A drone's blow-moulded polyethylene tank has a plain outlet neck, and this sleeve gives it a strong thread for a ring nut. The neck is 36 mm outside and stands 19 mm out from a nearly flat face, with a 3 mm radius at its foot. That face is a shallow ridge: it falls away by 1.5 degrees to each side of a line through the neck's axis, and toward the tank's floor its edge begins to round off 21 mm from the axis. The sleeve is joined to the tank for good and must not leak or turn when the nut is done up by hand. From the top of that ridge, the nut's M42 x 2 thread engages between 9 and 19 mm. A pipe flange bears on the sleeve's end at 19 mm, on a ring 36.4 to 39 mm across, while its gasket seals on the neck's own end. Pesticide stands in the outlet all day. One per drone, 3,000 a year.

A lasting joint to a polyethylene tank means welding, so the sleeve is HDPE too: the two melt into one, where most glues would not hold.

The bore tapers from 36.3 mm to 36 mm. It starts easily on the neck and closes up toward the end. A chamfer of about 2.5 mm at its mouth clears the radius at the neck's foot, so that the 47 mm flange can come down on the tank and be welded there as well. The flange's underside follows the tank's face, with two planes that fall away by 1.5 degrees to each side of a line through the axis. That makes it 3 mm thick at the ridge and 3.6 mm at its sides. A flat underside would touch only along the ridge and stand 0.6 mm off at the sides, 23.5 mm out (23.5 x tan 1.5°), and melting it down by that much would sink the sleeve's end below the neck's.

Before the sleeve is pushed home, it is turned until the two thinnest places of its rim lie on the ridge; a quarter turn off, it would stand 0.6 mm too high. A bead of HDPE, about 3 mm wide, is then welded right round the rim. Toward the tank's floor the flange's last 2.5 mm still stand over the rounded edge, and there the bead must fill the gap as well.

The sleeve ends level with the neck at 19 mm, which gives the pipe's flange a hard stop and lets the gasket be squeezed by a set amount. The blank is moulded slightly over size and the M42 x 2 thread cut on a lathe. The thread then runs true, with no mould seam across it.

CAD program (OpenSCAD, mm):

```openscad
// Outlet sleeve.

$fn = 96;

outlet_d = 42;
outlet_l = 19;
neck_d = 36;
sleeve_flange = 3;   // at the tank's ridge
face_fall = 0.0262;  // the tank's face falls away by 1.5 degrees to each side of its ridge

r = outlet_d / 2;  // M42 x 2

module sleeve() {
    difference() {
        rotate_extrude()
            polygon([
                [neck_d / 2 + 0.17, 2.5],
                [neck_d / 2 + 3.5, -1],
                [r + 2.5, -1],
                [r + 2.5, sleeve_flange],
                [r, sleeve_flange],
                [r, outlet_l],
                [neck_d / 2, outlet_l]
            ]);

        // The underside follows the tank's face, whose ridge runs along y
        rotate([90, 0, 0])
            linear_extrude(height = 60, center = true)
                polygon([
                    [0, 0],
                    [-30, -30 * face_fall],
                    [-30, -2],
                    [30, -2],
                    [30, -30 * face_fall]
                ]);
    }
}

sleeve();
```
